Under the middle of a trolley we need the part that a tug's tow pin hooks into; 40 a year. Datum: the underside of the 3 mm deck, on the pin's final axis, with y pointing the way the tug travels.

The pin is 25 mm in diameter, its top 50 mm below the deck. It comes from -y, up to 25 mm off line. Near the pin, the tug's fixed parts reach up to 88 mm below the deck. The deck has M8 holes at x ±70, y ±35. Frame tubes begin at x ±110.

Two sprung latches, 6 mm thick, close behind the pin. They pivot on M6 screws at x ±42, y -62, lie on the catch's floor and swing 18 degrees between 5 mm stop pins. Their springs are anchored to M4 screws at x ±76, y -16.

The pull is 300 N; a rare knock reaches 4.5 kN.

The pin ends 50 mm below the deck, so the catch has to reach down to it. I fold a channel from 4 mm S235, 190 mm wide and 76 mm deep, with its floor low enough for the pin and the latches' 6 mm. Its sides stand along the pull, so they take it in their own plane. Lips of 40 mm turn in at the top and carry the bolt holes.

The slot in the floor is 27 mm wide, 1 mm of play each side of the pin. It opens to 92 mm at the front edge, which accepts a pin 33 mm off line. The pull lands on the slot's round end, with 36 mm of floor behind it. In the knock that edge sees 4,500 / (25 x 4) = 45 MPa.

Laser cutting gives slot and latch holes in one set-up, so they agree. The lips are folded first, then the sides. Powder coating follows.

The model, in FreeCAD:

```python
"""Catch. A channel about the pin's axis with a V mouth toward -y; its underside lies on z = 0."""

import math
import FreeCAD as App
import Part
from FreeCAD import Vector

BRACKET_T = 4
PIN_D = 25
TROLLEY_Z = 352
CATCH_HOLES = (140, 70)
CATCH_Z, CATCH_HALF, CATCH_Y, CATCH_LIP, CATCH_PLAY, CATCH_MOUTH = 276, 95, (-100, 50), 40, 1, (65, -45)
LATCH_AT = (42, -62)
LATCH_W = 12
LATCH_ARM = 34
LATCH_SWING = 18
STOP_R = 24
STOP_D = 5
LATCH_SPRING_L = 42


def grid(size, at=(0, 0)):
    """The four corners of a hole pattern."""
    return [(at[0] + i * size[0] / 2, at[1] + j * size[1] / 2) for i in (-1, 1) for j in (-1, 1)]


def rounded_bar(width, length, height, corner, r):
    """A box with its four edges along y rounded."""
    bar = Part.makeBox(width, length, height, corner)
    return bar.makeFillet(r, [e for e in bar.Edges if e.BoundBox.YLength > length / 2])


def holes(z, points, d, depth):
    """Round tools from a plane down into the piece."""
    return [Part.makeCylinder(d / 2, depth, Vector(x, y, z - depth)) for x, y in points]


def latch_stops():
    """The two pins that the right latch's arm meets, shut and open, from its pivot."""
    clear = math.degrees(math.asin((LATCH_W + STOP_D) / 2 / STOP_R))
    return [(STOP_R * math.cos(math.radians(a)), STOP_R * math.sin(math.radians(a))) for a in (clear, -LATCH_SWING - clear)]


half, high, slot, t = CATCH_HALF, TROLLEY_Z - CATCH_Z, PIN_D / 2 + CATCH_PLAY, BRACKET_T
(front, back), (mouth, throat), (px, py) = CATCH_Y, CATCH_MOUTH, LATCH_AT

# Bent channel, open between its lips
catch = rounded_bar(2 * half, back - front, high, Vector(-half, front, 0), 2 * t)
catch = catch.cut(rounded_bar(2 * (half - t), back - front, high - 2 * t, Vector(t - half, front, t), t))
gap = half - CATCH_LIP
catch = catch.cut(Part.makeBox(2 * gap, back - front, 2 * t, Vector(-gap, front, high - 2 * t)))

# Slot for the pin, with its mouth
points = [(-slot, 0), (-slot, throat), (-mouth / 2 - slot, front), (mouth / 2 + slot, front), (slot, throat), (slot, 0)]
points = [Vector(x, y, 0) for x, y in points]
edges = [Part.makeLine(a, b) for a, b in zip(points, points[1:])]
edges.append(Part.Arc(points[-1], Vector(0, slot, 0), points[0]).toShape())
tools = [Part.Face(Part.Wire(edges)).extrude(Vector(0, 0, t))]

for side in (-1, 1):
    tools += holes(t, [(side * px, py)], 6.2, t)
    tools += holes(t, [(side * (px + x), py + y) for x, y in latch_stops()], STOP_D, t)
    tools += holes(t, [(side * (px + LATCH_ARM), py + LATCH_SPRING_L + 4)], 4, t)  # M4
tools += holes(high, grid(CATCH_HOLES), 9, t)

result = catch.cut(tools)
Part.show(result)
```
